A fixed joint between two links of a robot arm is held by eight countersunk M4 screws round its rim. Something has to cover the screws, keep dust and splashes out of their holes, and come away by hand for service. Measured from the joint's face, the seat is a cylinder of 101 mm diameter that runs back 13 mm; the screws sit 5.5 mm from the face with their heads 0.3 mm below the surface. The link on the other side of the face is 104 mm across and closes that end of the seat. Nothing slides or turns here. The arm may be wiped with oily cloths. One is needed in each of 150 machines a year.

An elastic band needs no fastener and can be rolled aside to reach the screws. At 150 a year a mould isn't worth making: rings are cut from extruded NBR sleeve, which stands up to oil.

The band is 11 mm wide, so it covers the screws evenly on both sides of their centres and fits the 13 mm seat. Its free bore is 97 mm, 4 % under the seat, and its free outside 101 mm. The wall is 2 mm; in place it stands about 0.5 mm proud of the neighbouring 104 mm link, which gives fingers an edge to start from.

The grip is light. With rubber of about 5 MPa stiffness, 1 % stretch would press with only 0.05 × 2 / 50.5 = 0.002 MPa. That would hold a band of exact size where nothing moves, but the bore of an extruded sleeve this large varies by about 1 mm, as much as the whole stretch, so some bands would lie loose. Hence the 97 mm bore: 4 % stretch presses with 0.2 × 2 / 50.5 = 0.008 MPa, and a sleeve 1 mm too wide is still stretched by 3 %. The seal against splashes has to be tested.

The model, in CadQuery:

```python
"""Forearm seam band."""

import cadquery as cq

BAND_T = 1.5
BAND_STRETCH = 0.04  # the bore of an extruded sleeve varies by a quarter of this
BAND_WALL = 2

d = 104
neck = d - 2 * BAND_T
lip = 11


def plain_ring(bore, d, height):
    return cq.Workplane("XY").circle(d / 2).circle(bore / 2).extrude(height)


bore = round(neck * (1 - BAND_STRETCH) + 0.05, 1)

result = plain_ring(bore, bore + 2 * BAND_WALL, lip)
```
